- Steel carrier for one row of eight magnets in a servo rotor; it also carries their flux. Two rows stand end to end.
- Magnets: arcs of 33°, inner radius 17.15 mm, 34 mm long, glued on with about 0.05 mm of adhesive. They must be held at even spacing while the glue sets.
- Shaft: seat 22.03 mm, with one straight key, 4 mm wide, standing 1.5 mm out of the shaft, for both rows.
- The second row must stand 7.5° round from the first, to smooth the cogging.
- Peak torque 7.5 N m for each row, 3,750 r/min.
- 8,000 a year.

The 7.5° step could be had with two different cores. Setting the keyway half of it, 3.75°, off the middle of a magnet does the same with one: the second core goes on turned over, and its row lands 3.75° the other way.

Eight ribs, 3.4 mm wide, stand between the magnets, where 12° of gap leaves about 3.6 mm. They space the row without a jig and rise only 0.8 mm above the magnets' seat, so little flux leaks through them.

The section is the same along all 34 mm, which suits pressing from iron powder and sintering. At 8,000 a year that saves milling ribs and keyway. Only the bore is finished afterwards, to 22.00 for a 0.03 mm press on the shaft. Over the keyway 4.3 mm of steel remains.

The part in CadQuery (millimetres):

```python
"""Rotor core. One for each row of magnets; the second goes on the key turned over, which gives the skew."""

import cadquery as cq

LEAD_IN = 0.5
CORE_KEY = (4, 4, 40, 2.5)
POLES = 8
STATOR_BORE = 42
STACK_L = 68
GLUE = 0.05
AIR_GAP = 0.5
SLEEVE_T = 0.3
MAGNET_T = 3
MAGNET_ROWS = 2
SKEW = 7.5
ROW_L = STACK_L / MAGNET_ROWS
ROTOR_D = STATOR_BORE - 2 * AIR_GAP
MAGNET_D = ROTOR_D - 2 * (SLEEVE_T + GLUE)
CORE_D, CORE_BORE, CORE_RIB_W, CORE_RIB_H = MAGNET_D - 2 * MAGNET_T, 22, 3.4, 0.8


def keyway_top(key, bore):
    return bore / 2 - key[3] + key[1] + 0.3


def keyway(key, bore, length):
    return cq.Workplane("XY").box(keyway_top(key, bore), key[0], length, centered=(False, True, False))


def hub_bore(d, length):
    return (
        cq.Workplane("XZ")
        .polyline([(0, -1), (d / 2 + LEAD_IN + 1, -1), (d / 2, LEAD_IN), (d / 2, length - LEAD_IN), (d / 2 + LEAD_IN + 1, length + 1), (0, length + 1)])
        .close()
        .revolve(360, (0, 0, 0), (0, 1, 0))
    )


def core_ribs(length):
    inner, outer = CORE_BORE / 2, CORE_D / 2 + CORE_RIB_H
    return (
        cq.Workplane("XY")
        .polarArray((inner + outer) / 2, SKEW / 2 + 180 / POLES, 360, POLES)
        .rect(outer - inner, CORE_RIB_W)
        .extrude(length)
        .edges("|Z")
        .fillet(0.4)
    )


# A rib stands between each two magnets, and the keyway half the skew off a pole.
result = (
    cq.Workplane("XY")
    .circle(CORE_D / 2 - GLUE)
    .extrude(ROW_L)
    .union(core_ribs(ROW_L))
    .cut(hub_bore(CORE_BORE, ROW_L))
    .cut(keyway(CORE_KEY, CORE_BORE, ROW_L))
)
```
